- Soft cap for the end of a metal rail on a robot gripper that works among people (ISO/TS 15066).
- Rail end: 30 mm wide, 20 mm high, long edges rounded R2.
- A screw plug stands out of the end face: 14 mm across, 3 mm high, centred 12.5 mm above the rail's underside.
- Under the rail, the nearest cup fitting starts 17 mm from the end.
- Must stay on through knocks and quick swings, yet pull off by hand to reach the plug.
- 8,000 a year.

Both demands, soft to hit and removable without tools, point to a rubber cap that grips by its own stretch. The pocket is moulded at 29.3 x 19.3 mm, 0.35 mm small on each side, and is pulled over the rail.

It laps the rail by 12 mm, which gives a long hold and stops 5 mm before the cup fitting. Seven millimetres of rubber cover the end. A round recess 3.2 mm deep takes the plug's head, 2.5 mm off centre as the plug is, and leaves 3.8 mm over it. The outer edges of the end have R5, so a touch meets no corner.

NBR is tough and stands oil. The cap is open on one side only, so a two-part compression mould with one core forms it, and the soft part stretches off the core.

The part in build123d (millimetres):

```python
"""Rail bumper. It is stretched over the rail's end, which lies on z = 0, and over the screw plug; x runs down the rail's height."""

from build123d import *

RUBBER_GRIP = 0.35  # a side; the pocket is moulded 2 to 3 % small in girth and stretched on
RAIL = (330, 30, 20)
RAIL_BORE_Z = 12.5
BUMPER_WALL, BUMPER_END, BUMPER_LAP, BUMPER_EDGE = 3, 7, 12, 5  # soft caps on the ends of the rails, rounded for contact with people (ISO/TS 15066)
UP = (Align.CENTER, Align.CENTER, Align.MIN)

_, wide, high = RAIL
with BuildPart() as bumper:
    with BuildSketch(Plane.XY.offset(-BUMPER_LAP)):
        RectangleRounded(high + 2 * BUMPER_WALL, wide + 2 * BUMPER_WALL, BUMPER_EDGE + 1)
    extrude(amount=BUMPER_LAP + BUMPER_END)
    fillet(bumper.edges().group_by(Axis.Z)[-1], BUMPER_EDGE)
    with BuildSketch():
        RectangleRounded(high - 2 * RUBBER_GRIP, wide - 2 * RUBBER_GRIP, 2 - RUBBER_GRIP)
    extrude(amount=-BUMPER_LAP, mode=Mode.SUBTRACT)
    with Locations((high / 2 - RAIL_BORE_Z, 0)):
        Cylinder(7.1, 3.2, align=UP, mode=Mode.SUBTRACT)

result = bumper.part
```
